Each wheel of a toy car is driven through three equal spur stages of 3.2:1. This piece links one stage to the next, and there are eight in a car: 480,000 a year.
- It turns freely on a fixed or slower steel pin of 2 mm, at up to 4,100 rpm, greased.
- It is driven by a pinion of 10 teeth, module 0.5, 20 degrees, profile shift +0.35, at a centre distance of 10.55 mm.
- It drives a gear of 32 teeth, same module, shift −0.3, 2.5 mm wide, again at 10.55 mm.
- Measured along the pin from the face of its driven teeth, a housing wall lies 0.5 mm or more behind, and the next gear spans 3.0 to 5.5 mm. Ahead, the room ends at a shoulder of the pin from 5.8 mm, or at a wall at 6.0 mm.
- With the motor stalled, the outgoing mesh carries up to 11 N.

The ratio and the neighbours' teeth settle the counts: 32 teeth driven, 10 driving, in one piece. Acetal suits it, since it runs on steel with little grease and moulds fine teeth well.

Ten teeth would be undercut, so the pinion is shifted by +0.35 and the large gear by −0.3, as on the mating parts. That leaves almost 1 mm of acetal between the pinion's tooth roots and the 2.15 mm bore. The pinion is 3.2 mm long and covers the next gear's 2.5 mm with a little over at each end. It ends at 5.7 mm, just short of the pin's shoulder. At 11 N its tooth roots see about 30 MPa, which acetal bears for a short stall.

The large gear is 2.5 mm wide, which leaves 0.5 mm to the next one. A 4 mm boss, 0.3 high, takes the rubbing against the wall close to the axis, where drag is least. A ring recess 1 mm deep evens out the wall so that the gear shrinks true.

The model, in build123d:

```python
"""Compound gear."""

import math
from build123d import *

FINE_DRAFT = 0.6  # degrees, unless peg is told otherwise; this gear's boss and bore are straight
MODULE, PINION_TEETH, WHEEL_TEETH, PINION_SHIFT, WHEEL_SHIFT, BACKLASH = 0.5, 10, 32, 0.35, -0.3, 0.08
GEAR_W = 2.5
PINION_W = 3.2
GEAR_BORE = 2.15
CUT = Mode.SUBTRACT


def tan(degrees):
    return math.tan(math.radians(degrees))


def polar(radius, degrees):
    return radius * math.cos(math.radians(degrees)), radius * math.sin(math.radians(degrees))


def sketch(points, inset=0, r=0, z=0):
    """A closed outline through (x, y) or (x, y, corner radius), set in by inset, at the height z."""
    spots, corners = [Vector(p[0], p[1], z) for p in points], []
    turn = math.copysign(1, sum(a.X * b.Y - b.X * a.Y for a, b in zip(spots, spots[1:] + spots[:1])))
    for k, p in enumerate(spots):
        a, b = (spots[k - 1] - p).normalized(), (spots[(k + 1) % len(spots)] - p).normalized()
        half, middle, way = math.acos(max(a.dot(b), -1)) / 2, (a + b).normalized(), math.copysign(1, b.cross(a).Z * turn)
        radius = points[k][2] if len(points[k]) > 2 else r
        radius = radius and max(radius - inset * way, 0.05)
        p += middle * (inset * way / math.sin(half))
        corners.append((p + a * (radius / math.tan(half)), p + middle * (radius / math.sin(half) - radius), p + b * (radius / math.tan(half)), radius))
    edges = []
    for (start, crown, end, radius), after in zip(corners, corners[1:] + corners[:1]):
        if radius:
            edges.append(Edge.make_three_point_arc(start, crown, end))
        edges.append(Edge.make_line(end, after[0]))
    return Wire(edges)


def peg(x, y, d, z0, z1, draft=FINE_DRAFT, on=Plane.XY):
    """A round boss or hole, d across at z0, narrowing by the draft toward z1."""
    high = abs(z1 - z0)
    foot = Plane(on.from_local_coords((x, y, z0)), x_dir=on.x_dir, z_dir=on.z_dir * math.copysign(1, z1 - z0))
    return Solid.make_cone(d / 2, d / 2 - high * tan(draft), high, foot) if draft else Solid.make_cylinder(d / 2, high, foot)


def spun(profile, at=(0, 0), on=Plane.XY):
    """A profile of (radius, height) revolved about the plane's normal."""
    return on * Solid.revolve(Face(Plane.XZ * sketch(profile)), 360, Axis.Z).translate((*at, 0))


def gear_sketch(teeth, shift, turn=0):
    """Involute teeth of 20 degrees; the middle of the first lies at the angle turn."""
    pitch, alpha = MODULE * teeth / 2, math.radians(20)
    base, root, tip = pitch * math.cos(alpha), pitch - MODULE * (1.25 - shift), pitch + MODULE * (1 + min(shift, 0.25))
    involute = lambda radius: math.tan(a := math.acos(min(base / radius, 1))) - a
    thick = (MODULE * (math.pi / 2 + 2 * shift * math.tan(alpha)) - BACKLASH / 2) / (2 * pitch) + involute(pitch)
    low = max(base, root)
    radii, edges = [low, low + (tip - low) * 0.4, tip], []
    for k in range(teeth):
        spot = lambda radius, way, step=0: polar(radius, turn + 360 / teeth * (k + step) + way * math.degrees(thick - involute(radius)))
        edges += [Edge.make_line(spot(root, -1), spot(low, -1))] if low > root else []
        edges += [Edge.make_three_point_arc(*[spot(r, -1) for r in radii]), Edge.make_line(spot(tip, -1), spot(tip, 1)), Edge.make_three_point_arc(*[spot(r, 1) for r in radii[::-1]])]
        edges += [Edge.make_line(spot(low, 1), spot(root, 1))] if low > root else []
        edges.append(Edge.make_line(spot(root, 1), spot(root, -1, 1)))
    return Face(Wire(edges))


with BuildPart() as gear:
    extrude(gear_sketch(WHEEL_TEETH, WHEEL_SHIFT), GEAR_W, dir=(0, 0, 1))
    extrude(gear_sketch(PINION_TEETH, PINION_SHIFT, 180 / PINION_TEETH), GEAR_W + PINION_W, dir=(0, 0, 1))
    add(peg(0, 0, 4, 0, -0.3, 0))
    add(spun([(3.4, 0), (6, 0), (5.8, 1), (3.6, 1)]), mode=CUT)
    Cylinder(GEAR_BORE / 2, 20, mode=CUT)

result = gear.part
```
